A wheel's leads come down through a hollow steering axis into a hollow aluminium arm and turn off sideways there. Please design what guards them at the edge.

Datum is the arm's mating face. The way through the arm is a square hole, 16 × 16 mm, from 3 mm above the datum to 12 mm below. The arm is made of two halves that close round it from the sides. Above, a recess 30 mm wide ends 4 mm over the datum. The leads come through its floor by a bore of 16 mm. Below there is room to a radius of 19 mm, where screw heads begin.

The leads are loose cores of 2 mm. Steering twists them by ±135° all day, so they rub where they leave. Their plugs must pass, and need 13 mm. It is dry inside. We use 16 a year.

The cores rub on this part for its whole life, so it should be slippery and have no edge. Acetal is both smooth and easy to turn, and 16 a year don't pay for a mould.

The bore is 13 mm for the plugs. Its lower mouth is rounded by 4 mm, twice a core's diameter, because the cores bend over it; the upper one by 1 mm.

The shank is 15.9 mm, an easy fit in the 16 mm square. A flange at each end holds the bush without screws or glue: the arm's halves close round the 15.1 mm long neck. The lower flange is 23 mm across. The square's diagonal is 22.6 mm, so the flange hides even its corners from the cores. It is 4 mm thick, which gives the rounded mouth its depth. Its outer rim is only 1 mm beyond the round, and a core that turns off close under the flange would rub on a square corner there, so the rim is rounded by 0.5 mm. The upper flange, 19 mm across, is only 0.85 mm thick and ends 3.9 mm above the datum, 0.1 mm under the recess's floor.

CAD program (CadQuery, mm):

```python
"""Cable bush. Shut in between the yoke's shells: the wheel's cores leave the steering axis over its round mouth, and touch no metal edge"""

import cadquery as cq

PILOT_H = 3
OUTPUT_GRIP = 12

CABLE_WAY = (16, 16)  # the cables' way down from the steering axis
BUSH_IN, BUSH_R, BUSH_MOUTH, BUSH_FLANGES = 6.5, CABLE_WAY[1] / 2 - 0.05, 4, (11.5, 9.5)  # bore, shank, radius of the mouth, lower and upper flange
BUSH_NECK = (-OUTPUT_GRIP - 0.05, PILOT_H + 0.05)
BUSH_FOOT, BUSH_TOP = -OUTPUT_GRIP - BUSH_MOUTH, PILOT_H + 0.9

bush = (
    cq.Workplane("XZ")
    .moveTo(BUSH_IN + BUSH_MOUTH, BUSH_FOOT)
    .lineTo(BUSH_FLANGES[0] - 0.5, BUSH_FOOT)
    .tangentArcPoint((BUSH_FLANGES[0], BUSH_FOOT + 0.5), relative=False)
    .lineTo(BUSH_FLANGES[0], BUSH_NECK[0])
    .lineTo(BUSH_R, BUSH_NECK[0])
    .lineTo(BUSH_R, BUSH_NECK[1])
    .lineTo(BUSH_FLANGES[1], BUSH_NECK[1])
    .lineTo(BUSH_FLANGES[1], BUSH_TOP)
    .lineTo(BUSH_IN + 1, BUSH_TOP)
    .tangentArcPoint((BUSH_IN, BUSH_TOP - 1), relative=False)
    .lineTo(BUSH_IN, BUSH_FOOT + BUSH_MOUTH)
    .tangentArcPoint((BUSH_IN + BUSH_MOUTH, BUSH_FOOT), relative=False)
    .close()
    .revolve(360, (0, 0, 0), (0, 1, 0))
)

result = bush
```
